A 125 kg wood stove stands on a hollow column, and this base spreads the column's load to the levelling feet and hides them. Measure in mm from the middle of its front edge, on the top face, which lies 40 above the floor. The column's outline is 330 wide and runs from 31.5 to 488.5 back, with its front corners cut by 37.5; six tabs, 26 wide and 2 thick, point down at x ±76, y 32.5, and at x ±164, y 122.5 and 392.5. Two flat bars, 389 long, 40 wide and 6 thick, carry the feet; they are welded between the base's sides at y 92.5 and 482.5, with their tops 22 below the datum. Another 300 N may press on the stove. It stands in a living room, and 2,000 are needed a year.

The base must carry about 1,500 N from the column's walls to bars that lie lower and end further out. A shallow tray does this: 2.5 mm S235, laser-cut, folded and welded into the pedestal, then painted.

The bars' length sets the width at 394. A depth of 520 leaves a border of about 32 round the column. The front corners are cut by 68, which follows the column and ends just ahead of the front bar's edge at 72.5.

Each column wall stands some 32 inside the skirt. Half the load there gives 763 × 32 = 24,400 Nmm, or about 60 MPa across the top sheet.

The skirt is 35 high, so it hides the feet and stops 5 above the floor. All six skirts have an inside radius of 5, and below the bends their edges leave 0.35 at the rear corners and 0.46 at the front ones for welding and grinding. The bends themselves leave a three-sided hole at each corner, 7.5 high and up to 12 wide at the rear and 7 at the front; it is filled with weld over a copper backing and ground too. Slots of 26.5 × 2.5 take the tabs and locate the column before it is welded.

CAD program (FreeCAD, mm):

```python
"""Plinth."""

from math import atan2, degrees, pi, radians, sin, tan

import FreeCAD as App
import Part
from FreeCAD import Vector

SHEET_T = 2
PLINTH_W, PLINTH_D, PLINTH_H, PLINTH_CORNER = 394, 520, 35, 68
PLINTH_Y, PLINTH_T, PLINTH_R, CORNER_GAP, CORNER_RELIEF = 7.5, 2.5, 5, 0.5, 0.7
COLUMN_W = 330
COLUMN_Y = 39
TAB_W, TAB_X, TAB_YS, TAB_PLAY = 26, 76, (130, 400), 0.5  # the column's tabs in the plinth

w, c, fold = PLINTH_W / 2, PLINTH_CORNER, PLINTH_R + PLINTH_T
inset = fold * tan(pi / 8)
corners = [
    Vector(x, y, 0)
    for x, y in (
        (c - w + inset, fold),
        (w - c - inset, fold),
        (w - fold, c + inset),
        (w - fold, PLINTH_D - fold),
        (fold - w, PLINTH_D - fold),
        (fold - w, c + inset),
    )
]
plinth = Part.Face(Part.makePolygon(corners + corners[:1])).extrude(Vector(0, 0, -PLINTH_T))

s45 = sin(radians(45))
skirts = []
for k in range(len(corners)):  # a skirt on each edge, widened below its bend to close the corners
    before, a, b, after = (corners[k - i] for i in (3, 2, 1, 0))
    along = b - a
    length = along.Length
    ears = [PLINTH_R * tan(along.getAngle(v) / 2) - CORNER_GAP / 2 for v in (a - before, after - b)]
    edge = App.Placement(a, App.Rotation(Vector(0, 0, 1), degrees(atan2(along.y, along.x))))

    outer_top = Vector(CORNER_RELIEF, 0, 0)
    outer_mid = Vector(CORNER_RELIEF, -fold * s45, fold * s45 - fold)
    outer_end = Vector(CORNER_RELIEF, -fold, -fold)
    inner_top = Vector(CORNER_RELIEF, 0, -PLINTH_T)
    inner_mid = Vector(CORNER_RELIEF, -PLINTH_R * s45, PLINTH_R * s45 - fold)
    inner_end = Vector(CORNER_RELIEF, -PLINTH_R, -fold)
    outer_foot = Vector(CORNER_RELIEF, -fold, -PLINTH_H)
    inner_foot = Vector(CORNER_RELIEF, -PLINTH_R, -PLINTH_H)
    profile = Part.Wire(
        [
            Part.Arc(outer_end, outer_mid, outer_top).toShape(),
            Part.LineSegment(outer_top, inner_top).toShape(),
            Part.Arc(inner_top, inner_mid, inner_end).toShape(),
            Part.LineSegment(inner_end, inner_foot).toShape(),
            Part.LineSegment(inner_foot, outer_foot).toShape(),
            Part.LineSegment(outer_foot, outer_end).toShape(),
        ]
    )
    skirt = Part.Face(profile).extrude(Vector(length - 2 * CORNER_RELIEF, 0, 0))
    flange = Part.makeBox(
        length + sum(ears), PLINTH_T, PLINTH_H - fold, Vector(-ears[0], -fold, -PLINTH_H)
    )
    for shape in (skirt, flange):
        shape.Placement = edge
        skirts.append(shape)
plinth = plinth.multiFuse(skirts).removeSplitter()

slot_l, slot_t = TAB_W + TAB_PLAY, SHEET_T + TAB_PLAY
front_slots = [
    Part.makeBox(
        slot_l,
        slot_t,
        PLINTH_T,
        Vector(x - slot_l / 2, COLUMN_Y - PLINTH_Y + SHEET_T / 2 - slot_t / 2, -PLINTH_T),
    )
    for x in (-TAB_X, TAB_X)
]
side_slots = [
    Part.makeBox(
        slot_t,
        slot_l,
        PLINTH_T,
        Vector(s * (COLUMN_W - SHEET_T) / 2 - slot_t / 2, y - PLINTH_Y - slot_l / 2, -PLINTH_T),
    )
    for s in (-1, 1)
    for y in TAB_YS
]

result = plinth.cut(Part.makeCompound(front_slots + side_slots))
Part.show(result)
```
